Background: a tommy bar turns the screw of a hand-held flaring tool. In tight corners the user slides it across and pulls on one end only.

- The screw's head is 13 mm across, with a 7.2 mm cross hole through its axis, opened to 8.6 mm at both mouths.
- The bar must slide freely through that hole but never come out.
- The hardest flare takes 6.6 N·m, with no more than 100 N from each hand.
- It must survive 14 N·m, even when one hand gives all of it at the far end.
- It is carried in a bag pocket 220 mm long, in damp vans.
- Yearly need: 20,000.

At 127 mm long, the hardest flare takes 6.6/0.127 = 52 N at each end, so there is room for hands that hold further in. A 7 mm rod slides in the 7.2 mm hole.

The worst case is one hand at the end with the rod slid right across, about 110 mm from the axis. At the head's face the moment is about 13.2 N·m, and over a section modulus of 33.7 mm³ that is 390 MPa. Toughened 42CrMo4 rod carries it and can be bought ready treated, so the work is cutting, chamfering and blackening.

To keep it captive, both ends are pinched between round punches once the rod is in the head. The steel swells to 8.5 mm wide, too wide for the hole. That needs no knobs or threads, and nothing can unscrew.

CAD program (CadQuery, mm):

```python
"""Handle. Two round punches dent each end, and the rod swells between them to more than the cross hole."""

import cadquery as cq

HANDLE_D, HANDLE_LENGTH, HANDLE_EDGE = 7, 127, 0.5
PINCH_FROM_END, PINCH_LENGTH, PINCH_WIDTH, PINCH_THICK, PUNCH_R = 6.5, 11, 8.5, 4.8, 6


def handle_blank():
    return (
        cq.Workplane("XY")
        .circle(HANDLE_D / 2)
        .extrude(HANDLE_LENGTH / 2, both=True)
        .edges("%CIRCLE and (<Z or >Z)")
        .chamfer(HANDLE_EDGE)
    )


handle = handle_blank()
for z in (HANDLE_LENGTH / 2 - PINCH_FROM_END, PINCH_FROM_END - HANDLE_LENGTH / 2):
    swell = (
        cq.Workplane("XY", origin=(0, 0, z - PINCH_LENGTH / 2))
        .ellipse((HANDLE_D - 0.2) / 2, HANDLE_D / 2 - 0.2)
        .workplane(offset=PINCH_LENGTH / 2)
        .ellipse(PINCH_WIDTH / 2, HANDLE_D / 2 - 0.2)
        .workplane(offset=PINCH_LENGTH / 2)
        .ellipse((HANDLE_D - 0.2) / 2, HANDLE_D / 2 - 0.2)
        .loft()
    )
    punches = (
        cq.Workplane("YZ")
        .pushPoints([(side * (PINCH_THICK / 2 + PUNCH_R), z) for side in (1, -1)])
        .circle(PUNCH_R)
        .extrude(HANDLE_D, both=True)
    )
    handle = handle.union(swell).cut(punches)

result = handle
```
